- One of two uprights that tie the base plate of a small press to its crosshead and guide the platen between them.
- The plates' facing surfaces are 176 apart. Each has a round seat, 20 H7 and 2 deep, on the column's axis, with an M8 screw coming through its middle. The screws reach 15.5 into the lower end and 12.5 into the upper.
- Pull: 6.6 kN at full force.
- A brass bush, 30 long with a 20.05 bore once fitted, slides along it over 33.5 mm at 1.5 mm/s. The lift screw's torque presses it sideways with up to 86 N.
- Surroundings: dry argon, light oil, drops of electrolyte wiped off with alcohol.
- Needed: 600 a year, used in pairs whose lengths must agree.

The seats and the bush settle the diameter: 19.97 gives 0.03 play in the seats and 0.08 in the bush. The length is 176 plus two seats of 2, so 180, and the faced ends bear on the seats' floors. A difference within a pair would tilt the crosshead, so the finished columns are measured and paired to agree within 0.02.

Strength is no problem. Round the M8 thread about 263 mm² remain, so 6.6 kN gives 25 MPa. With 86 N at mid-height the column bends by only 86 × 176³ / (48 × 210,000 × 7,854) = 0.006 mm.

Wear and corrosion decide the rest. Bright C45 bar is faced and tapped at both ends, then induction-hardened between the threads; the ends stay soft and tough. Centreless grinding gives a straight, even surface, and hard chrome protects it from electrolyte and suits a brass bush. The threads are 18 deep, beyond the reach of either screw. Edges are broken by 0.5 so the column enters seats and bush without scraping.

The model, in OpenSCAD:

```openscad
// Column.

$fn = 96;

TAP_DEPTH = 18;  // of blind M8 threads
EDGE = 0.5;
SLIP = 0.03;  // play of a spigot in its H7 seat
COLUMN_D = 20;
COLUMN_L = 180;
eps = 0.01;

module chamfered_rod(r, l, c) {
    rotate_extrude()
        polygon([
            [0, 0], [r - c, 0], [r, c],
            [r, l - c], [r - c, l], [0, l]
        ]);
}

module column() {
    difference() {
        chamfered_rod((COLUMN_D - SLIP) / 2, COLUMN_L, EDGE);
        translate([0, 0, -eps])
            cylinder(h = TAP_DEPTH + eps, r = 8 / 2);
        translate([0, 0, COLUMN_L - TAP_DEPTH])
            cylinder(h = TAP_DEPTH + eps, r = 8 / 2);
    }
}

column();
```
